Link from elbow to wrist of a 10 kg palletizing arm; 300 a year, IP54. Datum: elbow axis; x to the wrist, z up, y across, mm.
- Reducer: flange 133, pilot 108, sixteen M5 on circle 121, face y −58; grease-filled.
- Motor: frame 80, pilot 70, four M6 on circle 90, face y 10. Its gear has no bearing of its own.
- Wrist shaft: 28, at x 600, in a fork 76 wide about y 0.
- Elbow buffer: meets the link 91 from the axis, 17° below x, y −74; 6.7 kN.
- Wrist buffers, ahead of and below the wrist axis: 46/14 facing down, 42/12 facing up; met 6° past 27° up and 85° down; 300 N m.
- M12 limit switch: 46 from the wrist axis, at 192°.
- Leads run inside from elbow to wrist, entering and leaving at +y; an outlet plate 84 × 44 also faces +y.
- Conduit bracket: two M5 at (−86, 18) and (−96, 6).
- Drive peak: 612 N m.

This link hangs at the end of the arm, so it should be light, closed and hollow. Sand-cast A356 in T6 gives that in one piece, with the leads inside.

At mid-length the peak bends it with about 306 N m. A box roughly 83 mm wide and 80 mm deep with 6 mm walls then sees about 7 MPa, so pouring and stiffness set the wall, not strength. The depth tapers from the root toward the tip.

Reducer and motor enter the root from opposite sides. Their two pilots are finished in one set-up, because the motor's gear relies on them for its alignment. The cores print in the cable ports, the outlet window and the mouth of the root.

A lug on the root meets the elbow buffer, and two noses on the tip meet those of the wrist. The tip is a solid boss, 72 mm wide, bored 28 H7, with a set screw from below to hold the shaft. Small pads on top take clamps.

CAD program (FreeCAD, mm):

```python
"""Forearm."""

import math
import FreeCAD as App
import Part
from FreeCAD import Vector

FOREARM_LENGTH = 600
FOREARM_SWING = (-85, 27)
DRAFT = 1.1  # on all sand castings; those of aluminium are heat treated to T6 by the foundry
STOCK = 3  # left on cast faces that are machined
LEAD_IN = 0.6  # chamfer at the mouth of a seat
METRIC = {5: 0.8, 6: 1}  # pitch
TAPER_OD = 47
PIVOT_SEAL = (35, TAPER_OD, 7)
MARK_WIDTH, MARK_DEPTH = 2, 1  # zero marks are milled notches; each pair lines up at the zero of its axis
PLUG_THREAD, PLUG_LENGTH = 10, 8  # grease plugs DIN 906 M10x1
WRIST_PORT = {"thread": 25, "core": 19}  # cable ports
LOOP_PORT = {"thread": 32, "core": 26}
LOOP_FOOT = (39, 30)
LOOP_SCREWS = (16, 31)
SENSOR_THREAD = 12
J3_SERVO = {"pilot": 70, "circle": 90}
J3_REDUCER = {"flange": (133, 14, 34), "screws": (121, 16, 5), "pilot": (108, 52)}
HOUSING_FACE = -86
OUTPUT_Y = -92
HEAD_FLANGE_R = 70
ELBOW_STOP_Y = -74
ROOT_R, TIP_R, TIP_HALF, FOREARM_WALL, FOREARM_CHAMFER = 76, 32, 36, 6, 12
FOREARM_NEAR, FOREARM_SIDE, FOREARM_PARTING = -60, 34, -8
FOREARM_UNDER = [(120, -31, 400), (310, -12, 900), (480, -22, 600)]
FOREARM_OVER = [(500, 50, 500), (260, 69, 2500)]
FOREARM_PADS, FOREARM_PAD_PITCH = ((240, 72), (488, 53)), 28
LUG_FACE, FOREARM_LUG_R, FOREARM_LUG_Y = -17, 99, -85  # the angle of the face that meets the buffer
FOREARM_LUG = [(98, -22, 3), (94, 4, 3), (74, 5, 1)]  # its back
J3_MOTOR_Y, J3_MOTOR_WALL, J3_POCKET_D, ROOT_INLET = 10, 21, 116, (225, -24)  # ROOT_INLET: angle and y of the grease port
FOREARM_PORTS, SERVICE_AT, SERVICE_SIZE, SERVICE_WINDOW = ((190, 24), (446, 16)), (370, 25), (84, 44), (56, 32)
FOREARM_EARTH = (120, 10)
SERVICE_Y = 36
ELBOW_EAR = ((-76, 30), 231)  # the heel of the bracket of the elbow loop, and the way in which it points
SENSOR_R = 46
SENSOR_ANGLE = 192
NOSE_OVERRUN = 6
RISE_NOSE, FALL_NOSE = [(4, -27, 1), (43, -40, 5), (52, -14, 2), (20, -14, 1)], [(22, -12, 1), (44, -12, 1), (44, -5, 3), (26, 12, 1)]
WRIST_SHAFT_D = 28
WRIST_SCREW_Y = 8
Y = Vector(0, 1, 0)
Z = Vector(0, 0, 1)
ROUND = "round"


def polar(r, angle, about=(0, 0)):
    return about[0] + r * math.cos(math.radians(angle)), about[1] + r * math.sin(math.radians(angle))


def ring(d, count, first=0, about=(0, 0)):
    """Points evenly spaced on a circle."""
    return [polar(d / 2, first + 360 * k / count, about) for k in range(count)]


def spot(axis, u, v, h):
    """The point (u, v) of a drawing that is seen along the axis, at h along it."""
    return {"y": Vector(u, h, v), "z": Vector(u, v, h)}[axis]


def box_nodes(u0, u1, v0, v1, r):
    return [(u0, v0, r), (u1, v0, r), (u1, v1, r), (u0, v1, r)]


def centred(width, height, r, about=(0, 0)):
    return box_nodes(about[0] - width / 2, about[0] + width / 2, about[1] - height / 2, about[1] + height / 2, r)


def turned_by(nodes, angle, about=(0, 0)):
    """The same nodes, turned about their origin and moved to another."""
    c, s = math.cos(math.radians(angle)), math.sin(math.radians(angle))
    return [(about[0] + u * c - v * s, about[1] + u * s + v * c, *rest) for u, v, *rest in nodes]


def outline(nodes, axis="z", at=0, inset=0):
    """A closed outline of lines and tangent arcs, anticlockwise. A node is a corner (u, v, radius), or a circle (u, v, radius, ROUND) that it wraps."""
    sides = []
    for a, b in zip(nodes, nodes[1:] + nodes[:1]):
        ra, rb = (n[2] if ROUND in n else 0 for n in (a, b))
        heading = math.atan2(b[1] - a[1], b[0] - a[0]) - math.asin((rb - ra) / math.dist(a[:2], b[:2]))
        sides.append((heading, Vector(-math.sin(heading), math.cos(heading), 0)))
    bends = []
    for node, (before, left_before), (after, left_after) in zip(nodes, sides[-1:] + sides[:-1], sides):
        centre, turn = Vector(node[0], node[1], 0), (after - before) % math.tau
        r = node[2] - inset
        if ROUND not in node:
            turn -= math.tau * (turn > math.pi)
            r = math.copysign(max(node[2] - math.copysign(1, turn) * inset, 0.5), turn) if node[2] else 0
            centre = centre + (left_before + left_after) * ((r + inset) / (1 + left_before.dot(left_after)))
        rim = [centre + Vector(math.sin(h), -math.cos(h), 0) * r for h in (before, before + turn / 2, after)]
        bends.append([spot(axis, p.x, p.y, at) for p in (rim if r else rim[:1])])
    edges = []
    for bend, following in zip(bends, bends[1:] + bends[:1]):
        if len(bend) == 3:
            edges.append(Part.Arc(*bend).toShape())
        edges.append(Part.LineSegment(bend[-1], following[0]).toShape())
    return Part.Wire(edges)


def prism(nodes, axis, start, end, inset=0):
    """An outline extruded along an axis."""
    return Part.Face(outline(nodes, axis, start, inset)).extrude(spot(axis, 0, 0, end - start))


def drafted(nodes, axis, start, end, parting, true_at=None, inset=0, draft=DRAFT, edge=(0, 0)):
    """An outline extruded with draft on both sides of the parting. It has its drawn size at true_at; edge rounds its two ends."""
    slope = math.tan(math.radians(draft))
    spare = abs(true_at - parting) if true_at is not None else 0
    levels = [start, parting, end] if start < parting < end else [start, end]
    solid = Part.makeLoft([outline(nodes, axis, h, inset + slope * (abs(h - parting) - spare)) for h in levels], True, True)
    for radius, side in zip(edge, (0, -1)):
        if radius:
            faces = sorted(solid.Faces, key=lambda f: f.CenterOfMass.dot(spot(axis, 0, 0, 1)))
            solid = solid.makeFillet(radius, faces[side].Edges)
    return solid


def spun(profile, at, way):
    """A profile of corners (r, h) or (r, h, radius), revolved about the line through a point."""
    nodes = [(*p, 0)[:3] for p in profile]
    solid = Part.Face(outline(nodes, "y")).revolve(Vector(0, 0, 0), Z, 360)
    return solid.transformed(App.Placement(at, App.Rotation(Z, way)).toMatrix())


def boss(r, axis, about, start, end, parting, edge=(0, 0), draft=DRAFT):
    """A round cast boss, drafted from the parting; r holds where it is widest."""
    widest = min(max(parting, start), end)
    slim = lambda h: r - math.tan(math.radians(draft)) * abs(h - widest)
    waist = [(r, widest)] if start < widest < end else []
    profile = [(0, start), (slim(start), start, edge[0]), *waist, (slim(end), end, edge[1]), (0, end)]
    return spun(profile, spot(axis, *about, 0), spot(axis, 0, 0, 1))


def oblong(length, width, about=(0, 0), angle=0):
    """Nodes of a pad with round ends, length between their centres."""
    return turned_by([(-length / 2, 0, width / 2, ROUND), (length / 2, 0, width / 2, ROUND)], angle, about)


def on(axis, h, *points):
    return [spot(axis, u, v, h) for u, v in points]


def pocket(points, way, d, depth):
    return [Part.makeCylinder(d / 2, depth, p, way) for p in points]


def skim(points, way, d, over=STOCK + 1):
    """A round spot face whose finished level lies at the points."""
    return pocket([p - way * over for p in points], way, d, over)


def seat(points, way, d, depth):
    """A fitting bore with a lead-in."""
    r = d / 2
    return [spun([(0, 0), (r + LEAD_IN, 0), (r, LEAD_IN), (r, depth), (0, depth)], p, way) for p in points]


def tap(points, way, d, depth, through=False):
    if through:
        return pocket(points, way, d, depth)
    core, drilled = drilled_size(d, depth)
    tip = drilled + core / 2 * math.tan(math.radians(20))
    return [spun([(0, 0), (d / 2, 0), (d / 2, depth), (core / 2, depth), (core / 2, drilled), (0, tip)], p, way) for p in points]


def mark(axis, h, about, angle, r0, r1, depth=MARK_DEPTH):
    """A notch along a radius."""
    return [prism(oblong(r1 - r0, MARK_WIDTH, polar((r0 + r1) / 2, angle, about), angle), axis, h - 1, h + depth)]


def port(points, way, wall, size=LOOP_PORT):
    return tap(points, way, size["thread"], wall + 1, True)


def rim_place(about, r, angle, y):
    """A point on a round hub, and the way inward from it."""
    return spot("y", *polar(r, angle, about), y), spot("y", *polar(-1, angle), 0)


def loop_screws(ear):
    """The two screws of a loop's bracket."""
    heel, angle = ear
    return turned_by([(u, 0) for u in LOOP_SCREWS], angle, heel)


def loop_ear(ear):
    """Nodes of the ear under such a bracket. It grows out of a hub, which lies to its left."""
    heel, angle = ear
    return turned_by(box_nodes(0, LOOP_FOOT[0] + 1, 2 - LOOP_FOOT[1] / 2, LOOP_FOOT[1] * 1.3, 6), angle, heel)


def drilled_size(d, depth):
    """Diameter and full-diameter depth of the drill that starts a hole."""
    return round((d - METRIC[d]) * 10 + 0.01) / 10, depth + 3 * METRIC[d]


def bolt_ring(reducer):
    circle, count, _ = reducer["screws"]
    return ring(circle, count, 180 / count)


TIP = (FOREARM_LENGTH, 0)
ORIGIN = (0, 0)
J3_FLANGE_Y = OUTPUT_Y + J3_REDUCER["flange"][2]


def motor_screws(servo):
    return ring(servo["circle"], 4, 45)


def border(faces):
    edges = [e for f in faces for e in f.Edges]
    return [e for e in edges if sum(e.isSame(other) for other in edges) == 1]


def middle_normal(face):
    u0, u1, v0, v1 = face.ParameterRange
    return face.normalAt((u0 + u1) / 2, (v0 + v1) / 2)


def rim_of(part, way):
    """The edges round the side of a part that looks along way."""
    return border([f for f in part.Faces if middle_normal(f).dot(way) > 0.5])


FOREARM_OUTLINE = [(0, 0, ROOT_R - 1, ROUND), *FOREARM_UNDER, (*TIP, TIP_R, ROUND), *FOREARM_OVER]
FOREARM_PLAN = [(-100, FOREARM_NEAR, 0), (100, FOREARM_NEAR, 600), (560, -FOREARM_SIDE, 200), (660, -FOREARM_SIDE, 0), (660, FOREARM_SIDE, 0), (-100, FOREARM_SIDE, 0)]


def forearm_body(wall, corner):
    body = drafted(FOREARM_OUTLINE, "y", FOREARM_NEAR - 2, FOREARM_SIDE + 2, FOREARM_PARTING, inset=wall)
    body = body.common(prism(FOREARM_PLAN, "z", -100, 100, wall)).Solids[0]
    body = body.makeChamfer(corner, rim_of(body, -Y))
    return body.makeFillet(corner * 0.7, rim_of(body, Y))


def forearm_outside():
    lug = [(*polar(ROOT_R - 2, LUG_FACE), 1), (*polar(FOREARM_LUG_R, LUG_FACE), 3), *FOREARM_LUG]
    pieces = [
        boss(ROOT_R + 1, "y", ORIGIN, HOUSING_FACE - STOCK, FOREARM_PARTING, FOREARM_PARTING),
        boss(PIVOT_SEAL[0] / 2 + 2.5, "y", TIP, -TIP_HALF - STOCK, TIP_HALF + STOCK, FOREARM_PARTING),
        drafted(lug, "y", FOREARM_LUG_Y, FOREARM_NEAR + 10, FOREARM_NEAR + 10, ELBOW_STOP_Y, edge=(1.5, 0))]
    for x, z in FOREARM_PADS:
        pieces.append(drafted(box_nodes(x - 7, x + 7, z - 9, z, 2), "y", FOREARM_PARTING - 21, FOREARM_PARTING + 21, FOREARM_PARTING, edge=(1.5, 1.5)))
    for nose, rise, y0, y1, edge in ((RISE_NOSE, FOREARM_SWING[1] + NOSE_OVERRUN, 1 - FOREARM_SIDE, FOREARM_PARTING, (1.5, 0)), (FALL_NOSE, FOREARM_SWING[0] - NOSE_OVERRUN, FOREARM_PARTING, FOREARM_SIDE - 6, (0, 1.5))):
        pieces.append(drafted(turned_by([(u, v, r + 1) for u, v, r in nose], -rise, TIP), "y", y0, y1, FOREARM_PARTING, edge=edge))
    pieces.append(drafted(loop_ear(ELBOW_EAR), "y", FOREARM_PARTING, FOREARM_SIDE, FOREARM_PARTING))
    pieces.append(drafted(centred(*SERVICE_SIZE, 4, SERVICE_AT), "y", FOREARM_SIDE - 4, SERVICE_Y + STOCK, FOREARM_PARTING, SERVICE_Y))
    arm = forearm_body(0, FOREARM_CHAMFER)
    for piece in pieces:
        arm = arm.fuse(piece)
    return arm.removeSplitter()


def forearm_room():
    """The hollow of the forearm with its ports, and the room of the reducer in the root, whose cast rim thins toward the mouth."""
    room = forearm_body(FOREARM_WALL, FOREARM_CHAMFER - 3)
    room = room.cut(boss(ROOT_R + 2, "y", ORIGIN, -100, 60, 0))
    room = room.cut(boss(TIP_R + 2, "y", TIP, -100, 60, 0))
    for x, z in FOREARM_PADS:  # these keep the holes of the pads blind
        room = room.cut([boss(7, "z", (x, FOREARM_PARTING + side * FOREARM_PAD_PITCH / 2), z - 15, z, z, (3, 0)) for side in (1, -1)])
    for at, size in zip(FOREARM_PORTS, (LOOP_PORT, WRIST_PORT)):
        room = room.fuse(boss(size["core"] / 2, "y", at, FOREARM_SIDE - FOREARM_WALL - 2, FOREARM_SIDE + 22, FOREARM_PARTING))
    room = room.fuse(drafted(centred(*SERVICE_WINDOW, 8, SERVICE_AT), "y", FOREARM_SIDE - FOREARM_WALL - 2, FOREARM_SIDE + 22, FOREARM_PARTING, FOREARM_SIDE))
    mouth, bore, floor = J3_REDUCER["flange"][0] / 2, J3_REDUCER["pilot"][0] / 2 - STOCK, J3_MOTOR_Y - J3_MOTOR_WALL
    root = spun([(0, -140), (mouth, -140), (mouth - 2, J3_FLANGE_Y - STOCK, 3), (bore, J3_FLANGE_Y - STOCK, 3), (bore, -36, 3), (ROOT_R - 8, -36, 6), (ROOT_R - 8, floor, 6), (0, floor)], Vector(0, 0, 0), Y)
    return room, root


SERVICE_SCREWS = [(SERVICE_AT[0] + a * (SERVICE_SIZE[0] / 2 - 6), SERVICE_AT[1] + b * (SERVICE_SIZE[1] / 2 - 7)) for a in (1, -1) for b in (1, -1)]
ROOT_PLUG, SENSOR_AT = rim_place(ORIGIN, ROOT_R + 0.5, *ROOT_INLET), polar(SENSOR_R, SENSOR_ANGLE, TIP)
FOREARM_CUTS = [
    # face of the root
    skim(on("y", HOUSING_FACE, ORIGIN), Y, 2 * ROOT_R + 3),
    # room of the J3 flange
    pocket(on("y", HOUSING_FACE, ORIGIN), Y, J3_REDUCER["flange"][0] + 5, J3_FLANGE_Y - HOUSING_FACE),
    # pilot of the J3 case
    seat(on("y", J3_FLANGE_Y, ORIGIN), Y, J3_REDUCER["pilot"][0], 24),
    # screws of the J3 case
    tap(on("y", J3_FLANGE_Y, *bolt_ring(J3_REDUCER)), Y, 5, 12),
    # near face of the tip
    skim(on("y", -TIP_HALF, TIP), Y, PIVOT_SEAL[0] + 9),
    # zero of J3
    mark("y", HOUSING_FACE, ORIGIN, 180, HEAD_FLANGE_R + 1, ROOT_R + 2),
    # room of the J3 motor
    pocket(on("y", FOREARM_SIDE + 1, ORIGIN), -Y, J3_POCKET_D, FOREARM_SIDE + 1 - J3_MOTOR_Y),
    # pilot of the J3 motor
    seat(on("y", J3_MOTOR_Y, ORIGIN), -Y, J3_SERVO["pilot"], J3_MOTOR_WALL + 1),
    # screws of the J3 motor
    tap(on("y", J3_MOTOR_Y, *motor_screws(J3_SERVO)), -Y, 6, 13.5),
    # J3 grease inlet
    tap([ROOT_PLUG[0] - ROOT_PLUG[1]], ROOT_PLUG[1], PLUG_THREAD, PLUG_LENGTH + 3, True),
    # far face of the tip
    skim(on("y", TIP_HALF, TIP), -Y, PIVOT_SEAL[0] + 9),
    # seat of the wrist shaft
    seat(on("y", TIP_HALF, TIP), -Y, WRIST_SHAFT_D, 2 * TIP_HALF + 1),
    # cable ports
    *[port(on("y", FOREARM_SIDE, at), -Y, FOREARM_WALL, size) for at, size in zip(FOREARM_PORTS, (LOOP_PORT, WRIST_PORT))],
    # limit switch
    tap(on("y", FOREARM_SIDE, SENSOR_AT), -Y, SENSOR_THREAD, FOREARM_WALL + 1, True),
    # seat of the service plate
    skim(on("y", SERVICE_Y, *ring(SERVICE_SIZE[0] - 36, 2, 0, SERVICE_AT)), -Y, SERVICE_SIZE[1] + 24),
    # screws of the service plate
    tap(on("y", SERVICE_Y, *SERVICE_SCREWS), -Y, 4, SERVICE_Y - FOREARM_SIDE + FOREARM_WALL + 1, True),
    # screw of the earth wires
    tap(on("y", FOREARM_SIDE, FOREARM_EARTH), -Y, 5, FOREARM_WALL + 1, True),
    # screws of the loop's bracket
    tap(on("y", FOREARM_SIDE, *loop_screws(ELBOW_EAR)), -Y, 5, 11),
    # clamp pads
    *[tap(on("z", z, *[(x, FOREARM_PARTING + side * FOREARM_PAD_PITCH / 2) for side in (1, -1)]), -Z, 5, 8) for x, z in FOREARM_PADS],
    # set screw of the wrist shaft
    tap([Vector(FOREARM_LENGTH, WRIST_SCREW_Y, -TIP_R - 1)], Z, 6, TIP_R - 11, True)]

arm = forearm_outside()
for room in forearm_room():
    arm = arm.cut(room)
for tools in FOREARM_CUTS:
    arm = arm.cut(tools)

result = arm
Part.show(result)
```
